The rear link of a robot's leg is a servo lengthened to reach the knee, and this part does so on the face opposite the output, 1,200 times a year. From the output axis, the case is 20 mm wide and ends at 30.5 mm, with M2 threads at 12 and 27.5 mm, each 7.5 mm either side of the centreline; a hub 9 mm across turns on the axis, and the knee pivot, a flanged bearing 8 mm across put in from the case's side, lies at 60 mm. A knee plate passes 2 mm outside the case's face. At full squat a second such link lies parallel, its centreline 22 mm away, and the two must come to rest on each other before the servos touch; the pivot takes up to 310 N along the link and 48 N across it.

A flat plate is enough, and the knee plate fixes its thickness: 1.5 mm leaves 0.5 mm of play in the 2 mm. It is laser cut from 5052-H32.

The plate is also the leg's stop. It is 22 mm wide from 7 to 33 mm, so two links at full squat meet edge to edge while their cases stay 2 mm apart. Starting at 7 mm clears the turning hub by 2.5 mm.

Beyond the case it tapers to a 12 mm eye round a seat reamed to 8.05 mm, where the bearing is bonded; the chamfer is on the face that the bearing enters. The whole 310 N gives 310 / 5.8 mm² = 53 MPa beside the seat. At the last screws, 48 N × 32.5 mm bends a section of 87 mm³, which is 18 MPa. A window between the screws saves weight. Three further small holes take no screws.

The part in OpenSCAD (millimetres):

```openscad
// Idler plate.

$fn = 96;

T = 1.5;
M2_CLEAR = 2.2;
LEAD_IN = 0.3;  // chamfers
HOLE_Y = 7.5;
HOLE_IDLER = 12;
HOLE_MID = 20.5;
HOLE_END = 27.5;
BEARING_SEAT = 8.05;
LINK = 60;
EYE_R = 6;
PLATE_START = 7;
PLATE_WAIST = 33;
PLATE_WINDOW = 8.5;
PLATE_HOLE = 45;
KNEE_GAP = 22;
PLATE_EDGE = KNEE_GAP / 2;  // the knee's stop: at full fold the plates of thigh and shin meet edge to edge, with 2 left between the servos
CORNER_R = 3;
WINDOW_R = 1.5;
eps = 0.01;

window_x = (HOLE_IDLER + HOLE_END) / 2;
pattern = [for (x = [HOLE_IDLER, HOLE_END, HOLE_MID], y = [HOLE_Y, -HOLE_Y]) [x, y]];

module holes(points, d = M2_CLEAR) {
    for (p = points)
        translate(p) circle(d = d);
}

module outline() {
    hull() {
        for (side = [-1, 1])
            translate([PLATE_START + CORNER_R, side * (PLATE_EDGE - CORNER_R)])
                circle(CORNER_R);
        polygon([
            [PLATE_WAIST, -PLATE_EDGE],
            [LINK, -EYE_R],
            [LINK, EYE_R],
            [PLATE_WAIST, PLATE_EDGE]
        ]);
    }
    translate([LINK, 0]) circle(EYE_R);
}

module shape() {
    difference() {
        outline();
        holes([[LINK, 0]], BEARING_SEAT);  // seat for an MF85 bearing
        translate([window_x, 0])
            offset(r = WINDOW_R)
                square(PLATE_WINDOW - 2 * WINDOW_R, center = true);
        holes(concat(pattern, [[PLATE_HOLE, 0]]));
    }
}

module plate() {
    difference() {
        linear_extrude(T) shape();
        // lead-in at the mouth of the bearing seat
        translate([LINK, 0, -eps])
            cylinder(
                h = LEAD_IN + 2 * eps,
                r1 = BEARING_SEAT / 2 + LEAD_IN + eps,
                r2 = BEARING_SEAT / 2 - eps
            );
    }
}

plate();
```
